This is the nut inside a hand-turned sleeve that locks a drone's folding arm straight. Positions count outboard from the end of the hinge's fork: the fork's outside tapers from 22.0 mm at -12 to 20.6 mm at 0 and must be squeezed shut by 0.03 mm, while the arm's socket has a 1.5 mm O-ring in a 17.7 mm groove from 1.8 to 3.8, a male M20 x 1.5 thread from 3.8 to 14, and a 16 mm tube beyond; a plastic grip with a 25.0 mm bore covers -11 to 14. Rotor thrust bends the joint with 8.7 N m at 0, the fork is bare aluminium and the socket anodised, both running dry, and 400 are needed a year.

Thread and taper have to share one axis, or the fork closes on one side only. I turn, bore and tap the core in one chucking from 7075 bar. It is anodised all over, which makes it less likely to gall where it runs dry on the fork and the socket.

The bore repeats the fork's taper, 0.7 mm of radius in 12 mm. Each half of the fork moves 0.015 mm, which takes 0.26 mm of travel; the core starts 1 mm short of the taper's thick end, so there is draw left for wear. To make that draw usable, the bore's taper runs on past the fork's end to +1, where the bore is 20.48 mm, and only then narrows to 20.2 mm at 1.8. If it stopped level with the fork's end and narrowed to 20.2 mm by 1.3, that cone would be 2.6 times as steep, and with any draw the fork would bear on its end edge and not on the taper. Behind the taper a plain 20.2 mm track squeezes the O-ring by about 0.25 mm, which resists creeping loose. The thread starts 1 mm beyond the groove, so it never crosses the ring, and is 9.2 mm long.

Outside it is 24.8 mm, with 0.1 mm all round for glue. At the fork's end the section modulus is 785 mm³, so 8.7 N m gives 11 MPa.

CAD program (build123d, mm):

```python
"""Sleeve core. The nut that locks the hinge: its tapered mouth closes the fork on the arm socket's tongue.

z runs outboard along the arm; the fork's end is at z = 32.
"""

from build123d import *

BARREL_D, SEAT_Z, SEAT_TIP_D, ROOT_L = 22, 20, 20.6, 32
LOCK_THREAD = 20
SOCKET_Z, SOCKET_END = ROOT_L + 0.3, 46
GROOVE_Z = SOCKET_Z + 1.5
GROOVE_W = 2
SLEEVE_Z = SEAT_Z + 1
SLEEVE_THREAD_Z = GROOVE_Z + GROOVE_W + 1
CORE_D = 24.8
CORE_END = SOCKET_END


def outline(points, plane=Plane.XY, radius=0):
    """A polygon, drawn anticlockwise, with rounded corners."""
    turn = sum(a[0] * b[1] - a[1] * b[0] for a, b in zip(points, [*points[1:], points[0]]))
    with BuildSketch(plane, mode=Mode.PRIVATE) as sketch:
        Polygon(*(points if turn > 0 else points[::-1]), align=None)
        if radius:
            fillet(sketch.vertices(), radius)
    return sketch.sketch


def turned(points, mode=Mode.ADD):
    """Revolves a profile of (radius, z) about z."""
    revolve(outline(points, Plane.XZ), Axis.Z, mode=mode)


def core_bore():
    """Lead-in, taper and the O-ring's track, from the mouth to the thread, in (radius, z)."""
    taper, track = (BARREL_D - SEAT_TIP_D) / 2 / (ROOT_L - SEAT_Z), LOCK_THREAD / 2 + 0.1
    mouth = BARREL_D / 2 - taper * (SLEEVE_Z + 0.3 - SEAT_Z)
    draw = SLEEVE_Z - SEAT_Z                   # the taper runs on this far past the fork's end, which so bears on it at any draw
    return [(mouth + 0.3, SLEEVE_Z), (mouth, SLEEVE_Z + 0.3), (SEAT_TIP_D / 2 - taper * draw, ROOT_L + draw), (track, GROOVE_Z), (track, SLEEVE_THREAD_Z)]


with BuildPart() as part:
    turned([*core_bore(), (LOCK_THREAD / 2, SLEEVE_THREAD_Z), (LOCK_THREAD / 2, CORE_END), (CORE_D / 2, CORE_END), (CORE_D / 2, SLEEVE_Z)])

result = part.part
```
